- End stop for the moving carrier that folds a satellite's umbrella antenna.
- It sits on a guide rod 15.95 mm in diameter and is bonded there.
- Datum: the underside of the hub's top plate, against which the sleeve rests. The carrier's upper face must stop 30 mm below it.
- The carrier is aluminium and passes the rod through an 18 mm hole.
- Two sleeves share the screw drive's peak push of 6 kN.
- Vacuum; no grease.
- Four are needed a year.

The carrier's hole is 18 mm, so a sleeve that merely fitted the rod closely could slip into it. The outside has to be larger: 20 mm gives a bearing ring 1 mm wide all round, about 60 mm². At 3 kN a sleeve that is 50 MPa, well inside what 6061-T6 bears.

The piece is sawn from 20 x 2 mm tube, 30 mm long, and that length alone sets where the carrier stops. Its raw 16 mm bore would grip the rod unevenly, so it is drilled out to 16.2 mm, which leaves about 0.12 mm a side for the adhesive.

The bond only keeps the sleeve in place. The push goes straight through its wall into the top plate.

The part in CadQuery (millimetres):

```python
"""Upper sleeve. z = 0 is the end that the carrier meets; the far end, at z = 30, rests against the hub's top plate."""

from math import pi
import cadquery as cq

HINGE_Z = 30
MODULE = 2
RACK_GAPS = 10
CARRIER_T = 20
STROKE = 43
HUB_TOP = 104
COVER_T = 3
CROWN_T = 10
GUIDE_D = 16
TOOTH_PITCH = pi * MODULE
CARRIER_Z = HINGE_Z - (RACK_GAPS - 3) / 2 * TOOTH_PITCH
CROWN_Z = HUB_TOP - COVER_T - CROWN_T

result = (
    cq.Workplane("XY")
    .circle((GUIDE_D + 4) / 2)
    .circle((GUIDE_D + 0.2) / 2)
    .extrude(CROWN_Z - CARRIER_Z - CARRIER_T / 2 - STROKE)
)
```
